An outrunner motor for a drone needs the cap that carries its magnet ring and turns the propeller; 1,200 a year. Heights are from the top face of the shaft's 40 mm flange, on which the cap sits. A 12 mm pilot rises 8 mm from that face, and four M4 threads lie on a 22 mm square. The propeller's hub stands on top of the cap, on the same pilot and screws. The steel ring is 116 mm outside and 110 mm inside, its top edge is at -5.5 mm, and the magnets in it start 4.5 mm lower. They run 0.5 mm from the stator, whose windings reach up to -7 mm within a 101 mm circle. Torque peaks at 12 N m and speed at 5,000 rpm. The windings need moving air.

With only 0.5 mm between magnets and stator, the bell must hold the ring true to the shaft. Turning gives the 12 mm centre bore and the ring's seat on one axis, and 6061 keeps the spinning mass low.

The top is a plain disc 3 mm thick. That leaves 5 mm of the pilot to centre the propeller's hub. Four 4.5 mm holes let the hub's screws pass into the shaft's flange.

The ring sits on a spigot 4.2 mm long, 0.3 mm short of the magnets. The spigot is 0.09 mm larger than the ring's bore, so the ring is warmed and shrunk on. Aluminium expands more than steel, and a hot motor only grips tighter. The spigot's 106 mm bore clears the windings.

Sixteen slots at each of two levels, 1.4 mm high, are milled through the side wall. As the bell spins they throw air outward. Between them stand ribs at least 4 mm wide, ample for 12 N m at this radius.

The model, in CadQuery:

```python
"""Rotor bell. z = 0 is the face on which the motor sits; the top face of the shaft's flange, the brief's datum, lies at z = 42."""

import cadquery as cq

CLEAR = {3: 3.4, 4: 4.5, 5: 5.5, 6: 6.6}  # ISO 273 medium
SIDES = [(-1, -1), (1, -1), (1, 1), (-1, 1)]
MOTOR_D = 116
RING_Z, RING_H, RING_BORE = 11.5, 25, 110
BELL_Z, BELL_TOP, BELL_T, BELL_SPIGOT_L, BELL_BORE, BELL_PRESS = RING_Z + RING_H, 45, 3, 4.2, 106, 0.09  # the ring is shrunk on with retaining compound; heat only tightens it
BELL_SLOTS, BELL_SLOT_Z, BELL_SLOT_H, BELL_SLOT_D, BELL_SLOT_R = 16, (38, 40.4), 1.4, 20, 61
PILOT_D = 12
HUB_SCREWS = [(sx * 11, sy * 11) for sx, sy in SIDES]  # four M4 on a 31 mm circle


def spun(*profile):
    """A body of revolution about z from (radius, z) corners."""
    return cq.Workplane("XZ").polyline(profile).close().revolve(360, (0, 0, 0), (0, 1, 0))


def bell_profile():
    spigot, low = (RING_BORE + BELL_PRESS) / 2, BELL_Z - BELL_SPIGOT_L
    return [(PILOT_D / 2, BELL_TOP), (PILOT_D / 2, BELL_TOP - BELL_T), (BELL_BORE / 2, BELL_TOP - BELL_T), (BELL_BORE / 2, low), (spigot - 0.3, low), (spigot, low + 0.3),
            (spigot, BELL_Z), (MOTOR_D / 2, BELL_Z), (MOTOR_D / 2, BELL_TOP - 1), (MOTOR_D / 2 - 1, BELL_TOP)]


bell = spun(*bell_profile())
for z in BELL_SLOT_Z:  # the slots pump cooling air
    bell = bell.cut(
        cq.Workplane("XY", origin=(0, 0, z))
        .polarArray(BELL_SLOT_R, 0, 360, BELL_SLOTS)
        .circle(BELL_SLOT_D / 2)
        .extrude(BELL_SLOT_H)
    )
bell = bell.cut(cq.Workplane("XY").pushPoints(HUB_SCREWS).circle(CLEAR[4] / 2).extrude(2 * BELL_TOP))

result = bell
```
